- In a vacuum pump's inlet valve, this part backs a rubber facing and presses it up against the seat when the pump stops.
- Datum: the shoulder of the valve stem, on which the part rests; heights upward from it.
- Stem: 7.95 mm in diameter above the shoulder, which is 9.95 mm across. An O-ring in a groove from 3 to 5 mm, 8.6 mm across before this part squeezes it, seals against this part, which is pushed on over it from above.
- Facing: 36 mm across, 2 mm thick. A 1.6 mm washer and a circlip at 10.6 mm hold it down.
- Seat: flat land from 30 to 33 mm diameter, 8.7 mm up when shut.
- Chamber: 48 mm bore, floor 15.3 mm below the datum. Gas passes round the part, which travels 12 mm down.
- Load when shut: 35 N of spring at the stem, and up to 1.5 bar from below.
- Vacuum, oil traces and water vapour.
- Yearly need: 3,000.

- **Height.** The circlip at 10.6 mm, less washer and facing, leaves 7 mm. The facing's top then stands at 9 mm, so the seat sinks 0.3 mm into it.
- **Plate.** 36 mm across, it supports the facing to its edge, beyond the 33 mm seat. The ring left open in the 48 mm chamber is 792 mm², more than the 707 mm² of the 30 mm seat opening, so the disc does not throttle the gas.
- **Thickness.** At 4 mm, 1.5 bar bends it to 1.24 × 0.15 × (15.75 ÷ 4)² = 3 MPa, about doubled at the bore. 6061-T6 has ample strength for that.
- **Hub.** A 14 mm hub carries the 8 mm bore 3 mm further down. That makes room for a 30° lead-in, 8.8 mm at the mouth, which eases the bore over the O-ring and ends below its groove.
- **Process.** Every surface is round about one axis, so the disc is turned complete from bar and parted off.

The part in OpenSCAD (millimetres):

```openscad
// Valve disc. z = 0 is the plate's underside, 3 mm above the stem's shoulder;
// SEAT_Y, DISC_Y and DISC_HUB_Y are heights above the pump's shaft.

$fn = 96;

LEAD_IN = 0.8;
SEAT_Y = 86;
DISC_D = 36;
DISC_T = 4;
FACING_T = 2;
DISC_Y = SEAT_Y - FACING_T - DISC_T + 0.3;
DISC_BORE = 8;
DISC_HUB = 14;
DISC_HUB_Y = DISC_Y - 3;

// A solid of revolution about z from (diameter, z) corners.
module turned(profile) {
    rotate_extrude()
        polygon([for (p = profile) [p[0] / 2, p[1]]]);
}

DISC_PROFILE = [
    [DISC_HUB, DISC_HUB_Y - DISC_Y],
    [DISC_HUB, 0],
    [DISC_D, 0],
    [DISC_D, DISC_T]
];

// A cone of 30 degrees that lets an O-ring into the bore.
LEAD_IN_PROFILE = [
    [DISC_BORE, DISC_PROFILE[0][1] + LEAD_IN / 2 / tan(30)],
    [DISC_BORE + LEAD_IN, DISC_PROFILE[0][1]]
];

turned(concat(LEAD_IN_PROFILE, DISC_PROFILE, [[DISC_BORE, DISC_T]]));
```
